- A generator set is lifted by two eye bolts on its roof. This part takes one eye's pull into the steel beam below.
- The beam is a square hollow section, 120 x 120 with 5 mm walls, lying across the set. Its top touches the underside of the 2 mm roof sheet.
- The eye's axis is vertical, in the middle of the beam's width and 560 from the set's centre plane.
- The eye bolt has an M36 thread, 54 long, under a collar 75 across. The collar sits on the roof sheet, which has a 38 hole.
- Pull: 25 kN straight up, with all fluids aboard.
- Rain can creep in past the collar, and must not stand in the thread.
- 800 a year.

The beam's walls are 5 mm thick, too thin to hold an M36 thread. The boss supplies the thread and spreads the pull. It runs through the whole beam, 120 mm, so it can be welded to both walls. Fixed to the top wall alone, it would bend that one sheet.

It is turned from S235, which welds well to the beam. The diameter of 75 mm matches the eye's collar, so the roof sheet between them is backed all round and isn't dished when the eye is tightened.

The thread is 60 mm deep. The bolt reaches 54 − 2 = 52 mm into it, so the collar seats before the thread ends. Over that length the thread's shear is about 25,000 / (π x 36 x 52 / 2) = 8.5 MPa.

Below the thread the bore opens to 38 mm and runs out at the foot. The tap comes free there, and water drains away. The outer edges have 1 mm chamfers.

The model, in build123d:

```python
"""Eye boss. Passes through the beam; it is threaded M36 from the top and drains through its foot."""

import math
from build123d import *

EYE_BOSS_D = 75
EYE_THREAD = 60
ARCH_BEAM = 120


def spot(axis, u, v, w):
    """The point at w along an axis; u and v are the other two of x, y, z in their order."""
    return Vector({"X": (w, u, v), "Y": (u, w, v), "Z": (u, v, w)}[axis])


def route(points, radii, closed=False):
    """Straight lines through the points, each corner rounded by its radius."""
    points, stops = [Vector(p) for p in points], []
    for k, (p, r) in enumerate(zip(points, radii)):
        if not r or not closed and k in (0, len(points) - 1):
            stops.append([p])
            continue
        a, b = (points[k - 1] - p).normalized(), (points[(k + 1) % len(points)] - p).normalized()
        half = math.radians(a.get_angle(b)) / 2
        stops.append([p + a * (r / math.tan(half)), p + (a + b).normalized() * (r / math.sin(half) - r), p + b * (r / math.tan(half))])
    edges = []
    for here, onward in zip(stops, stops[1:] + stops[:1] * closed):
        if len(here) == 3:
            edges.append(Edge.make_three_point_arc(*here))
        if (onward[0] - here[-1]).length > 1e-6:
            edges.append(Edge.make_line(here[-1], onward[0]))
    return Wire(edges)


def turned(axis, *profile, at=(0, 0), mode=Mode.ADD):
    """Revolves a profile of (radius, length) or (radius, length, corner radius)."""
    wire = route([spot(axis, at[0] + p[0], at[1], p[1]) for p in profile], [p[2] if len(p) > 2 else 0 for p in profile], closed=True)
    revolve(Face(wire), Axis(spot(axis, *at, 0), spot(axis, 0, 0, 1)), mode=mode)


with BuildPart() as boss:
    turned("Z", (19, 0), (EYE_BOSS_D / 2 - 1, 0), (EYE_BOSS_D / 2, 1), (EYE_BOSS_D / 2, ARCH_BEAM - 1), (EYE_BOSS_D / 2 - 1, ARCH_BEAM), (18, ARCH_BEAM), (18, ARCH_BEAM - EYE_THREAD), (19, ARCH_BEAM - EYE_THREAD))

result = boss.part
```
